In a dispenser, a thumb lever's pawl drives a rack. This frame joins them to the housing. In mm: x forward from the housing seam, y from mid-plane, z up from the foot.
- Carry a 4 × 22 pivot pin along y at x −25, z 127. The rear housing stops it from behind.
- Between its supports swings a lever, 16.2 wide at x 0 and 15.5 at the pin.
- Pin load: 38 N, up and forward.
- Sit between housing bosses at y ±11.3, z 102.3. The front ones, 4.7 across, end at x 0, the rear ones at x −2.9. 2.2 mm screws pass through.
- Housing ribs offer support at x 0, z 146.3.
- Guide a 5 wide rack: 3.2 wide teeth with crests at x −3.1, shoulders at x −4.6.
- Support a spring leg (15 N) whose underside passes x −14, z 116.4 and x −11, z 114.7.
- A slide rises to z 98.5.
- Back a sliding plate at x 5.3.
- 20,000 a year.

The rack slides in this part, so I mould it in acetal. Everything opens forwards or backwards, and the tool needs no side cores.

A 2.9 mm plate is clamped between the bosses, and two half-cups, 3 mm deep, find the front ones. Two cheeks run back to the pin. Their forks are 4.1 mm slots, open to the rear, where the housing shuts them. Draft thickens the cheeks from 2.0 mm at the seam to 2.7 mm at the forks.

The pin's 38 N would tip the thin plate forward. So the cheeks reach up to z 146.9 and bear on the ribs, 44 mm above the screws.

The guide runs on the rack's shoulders with 0.15 mm of play and clears the teeth by 0.35 mm a side, so the teeth never rub. A 3 mm wide bar between the cheeks, sloped like the spring's leg, takes its 15 N. A lug in front backs the plate.

The model, in FreeCAD:

```python
"""Bridge."""

import FreeCAD as App
import Part
from FreeCAD import Vector
from math import asin, cos, degrees, radians, sin, sqrt, tan

LENGTH = 200
WIDTH = 33
HALF, WALL, DRAFT = WIDTH / 2, 2, 0.75
SLOPE = tan(radians(DRAFT))
SCREW_HOLE_D = 2.4
LOW_SCREW, MID_SCREW, TOP_SCREW = (12.3, 30), (11.3, 102.3), (11.3, 155)  # y, z
SCREWS = [(s * y, z) for y, z in (LOW_SCREW, MID_SCREW, TOP_SCREW) for s in (-1, 1)]
COVER_BOSS_D = 4.6
PIVOT_X = -25
PIVOT_Z = 127
PIVOT_D = 4
SWING = 15
LEG_GAP = 11
LEG_T = 2.7
SPRING_PIN_R = 14
SPRING_PIN_D = 3
TRAVEL = 51
RACK_X = -3.1
RACK_W = 5
TOOTH_W, REBATE = 3.2, 1.5  # the rack is guided on the shoulders beside its teeth
LEAF_T = 0.3
RETURN_WIRE = 1.4
RETURN_COIL = 5.9
RETURN_LEGS = [(SWING / 2 - degrees(asin((RETURN_COIL + RETURN_WIRE + SPRING_PIN_D) / 2 / SPRING_PIN_R)), 15, -4.6), (-30, 17, 4.6)]
BLOCK_X = 5
BLOCK_TOP = 47.5
BRIDGE_Z = BLOCK_TOP + TRAVEL
BRIDGE_X = RACK_X + 0.2
CHEEK_Y, CHEEK_T, CHEEK_TOP, FORK_H = LEG_GAP / 2 + LEG_T + 0.1, 2, 147, 7.6
BAR_X, BAR_W, BAR_Z = -14, 3, 112.8  # the return spring's abutment
CHEEK_BACK = [(BRIDGE_X, CHEEK_TOP - 0.05), (PIVOT_X + 8, PIVOT_Z + 10), (PIVOT_X + 3, PIVOT_Z + FORK_H / 2 + 0.1), (PIVOT_X - 1.3, PIVOT_Z + FORK_H / 2),
              (PIVOT_X - 1.3, PIVOT_Z - FORK_H / 2), (PIVOT_X + 3, PIVOT_Z - FORK_H / 2 - 0.1), (BAR_X, BAR_Z + 5), (BAR_X, BAR_Z), (BRIDGE_X, 106.2)]
PLATE_X = BLOCK_X + LEAF_T
PLATE_W = 9.6


def polar(r, angle):
    return Vector(r * cos(radians(angle)), r * sin(radians(angle)), 0)


def outline(points):
    """A closed polygon in the xz plane."""
    return Part.makePolygon([Vector(x, 0, z) for x, z in points + points[:1]])


def prism(wire, y):
    """Extrudes an outline in the xz plane by y to both sides."""
    return Part.Face(wire.translated(Vector(0, -y, 0))).extrude(Vector(0, 2 * y, 0))


def wedge(width, widest, back, front):
    """A tall prism that gives side faces their draft: it narrows both ways from x = widest."""
    side = [(x, width / 2 - SLOPE * abs(x - widest)) for x in sorted({back, widest, front})]
    points = [(x, -y) for x, y in side] + side[::-1]
    wire = Part.makePolygon([Vector(x, y, -1.1 * LENGTH) for x, y in points + points[:1]])
    return Part.Face(wire).extrude(Vector(0, 0, 2.2 * LENGTH))


def tapered_block(x, z, width, height, depth, taper):
    """A block along x, centred on y = 0 and z; it narrows away from x, or widens if taper is negative."""
    sections = []
    for u, inset in ((x, 0), (x + depth, abs(depth) * tan(radians(taper)))):
        y, h = width / 2 - inset, height / 2 - inset
        corners = [(-y, z - h), (y, z - h), (y, z + h), (-y, z + h), (-y, z - h)]
        sections.append(Part.makePolygon([Vector(u, *p) for p in corners]))
    return Part.makeLoft(sections, True, True)


def rounded_rectangle(x, z, width, height, r):
    """A wire square to x, centred on y = 0 and z."""
    arcs = []
    for i, (sy, sz) in enumerate([(1, 1), (-1, 1), (-1, -1), (1, -1)]):
        centre = Vector(x, sy * (width / 2 - r), z + sz * (height / 2 - r))
        rim = [polar(r, 90 * i + a) for a in (0, 45, 90)]
        arcs.append([centre + Vector(0, p.x, p.y) for p in rim])
    edges = []
    for i, arc in enumerate(arcs):
        edges += [Part.Arc(*arc).toShape(), Part.makeLine(arc[2], arcs[(i + 1) % 4][0])]
    return Part.Wire(edges)


def leg_ends(coil, legs):
    """Root and tip of both legs of a spring that is wound about y."""
    ends = []
    for (heading, length, y), turn in zip(legs, (90, -90)):
        root = polar(coil / 2, heading + turn)
        ends.append([Vector(p.x, y, p.y) for p in (root, root + polar(length, heading))])
    return ends


low, high, screw_z = BRIDGE_Z + 0.2, MID_SCREW[1] + 2.9, MID_SCREW[1]
mid_z = (low + high) / 2
root, tip = leg_ends(RETURN_COIL + RETURN_WIRE, RETURN_LEGS)[1]
under_leg = [(x, PIVOT_Z + root.z + (x - PIVOT_X - root.x) * (tip.z - root.z) / (tip.x - root.x)) for x in (BAR_X + BAR_W, BAR_X)]

# two cheeks: their forks carry the pivot, and both ends bear on the cover
cheeks = prism(outline([(0, screw_z), (0, CHEEK_TOP - 0.1)] + CHEEK_BACK + [(BRIDGE_X, screw_z)]), HALF)
slot_r = (PIVOT_D + 0.1) / 2
slot_end = Part.Arc(Vector(PIVOT_X, 0, PIVOT_Z + slot_r), Vector(PIVOT_X + slot_r, 0, PIVOT_Z), Vector(PIVOT_X, 0, PIVOT_Z - slot_r))
slot_sides = Part.makePolygon([
    Vector(PIVOT_X, 0, PIVOT_Z - slot_r),
    Vector(PIVOT_X - 4, 0, PIVOT_Z - slot_r),
    Vector(PIVOT_X - 4, 0, PIVOT_Z + slot_r),
    Vector(PIVOT_X, 0, PIVOT_Z + slot_r),
])
slot = prism(Part.Wire([slot_end.toShape()] + slot_sides.Edges), HALF + 1)
cheeks = cheeks.cut(slot).cut(wedge(2 * CHEEK_Y, 0, -30, 0))

# the return spring's leg lies on this bar
bar = prism(outline([(BAR_X, BAR_Z), (BAR_X + BAR_W, BAR_Z + 0.1)] + under_leg), CHEEK_Y + 1)
bridge = cheeks.fuse(bar).removeSplitter()
bridge = bridge.common(wedge(2 * (CHEEK_Y + CHEEK_T) + 60 * SLOPE, -30, -30, 1))

width, inset = WIDTH - 2 * WALL - 1.6, -BRIDGE_X * SLOPE
beam = Part.makeLoft([
    rounded_rectangle(BRIDGE_X, mid_z, width, high - low, 1),
    rounded_rectangle(0, mid_z, width - 2 * inset, high - low - 2 * inset, 1 - inset),
], True, True)
bridge = bridge.fuse(beam).removeSplitter()

# two cups find the cover's bosses
boss_y, boss_z = MID_SCREW
for s in (-1, 1):
    sections = []
    for x, inset in ((0, 0), (3, 3 * tan(radians(3)))):
        y = [CHEEK_Y - 1.4 + inset, CHEEK_Y + 0.05 + inset, CHEEK_Y + CHEEK_T - 0.05 - inset]
        bottom, top, tall = low + 0.1 + inset, high - 0.1 - inset, BAR_Z - inset
        r = COVER_BOSS_D / 2 + 0.08 + inset
        h = sqrt(r ** 2 - (boss_y - y[2]) ** 2)
        points = [(y[2], boss_z + h), (y[2], tall), (y[1], tall), (y[1], top),
                  (y[0], top), (y[0], bottom), (y[2], bottom), (y[2], boss_z - h)]
        points = [Vector(x, s * v, z) for v, z in points]
        arc = Part.Arc(points[-1], Vector(x, s * (boss_y - r), boss_z), points[0])
        sections.append(Part.Wire(Part.makePolygon(points).Edges + [arc.toShape()]))
    bridge = bridge.fuse(Part.makeLoft(sections, True, True))
bridge = bridge.removeSplitter()

# this lug carries the slot plate
lug = tapered_block(0, mid_z, PLATE_W - 2, 2, PLATE_X - 0.2, 1)
bridge = bridge.fuse(lug).removeSplitter()

# the rack's guide bears on its shoulders and sides, and clears its teeth
guide = tapered_block(BRIDGE_X, mid_z, RACK_W + 3, high - low - 0.4, -3.2, DRAFT)
bridge = bridge.fuse(guide).removeSplitter()
for x, width, taper in ((RACK_X + 0.8, TOOTH_W + 0.7, DRAFT), (RACK_X - REBATE + 0.15, RACK_W + 0.3, 6)):
    bridge = bridge.cut(tapered_block(x, screw_z, width, 8, -4, -taper))

for y, z in SCREWS[2:4]:
    bridge = bridge.cut(Part.makeCylinder(SCREW_HOLE_D / 2, -BRIDGE_X, Vector(BRIDGE_X, y, z), Vector(1, 0, 0)))

result = bridge.removeSplitter()
Part.show(result)
```
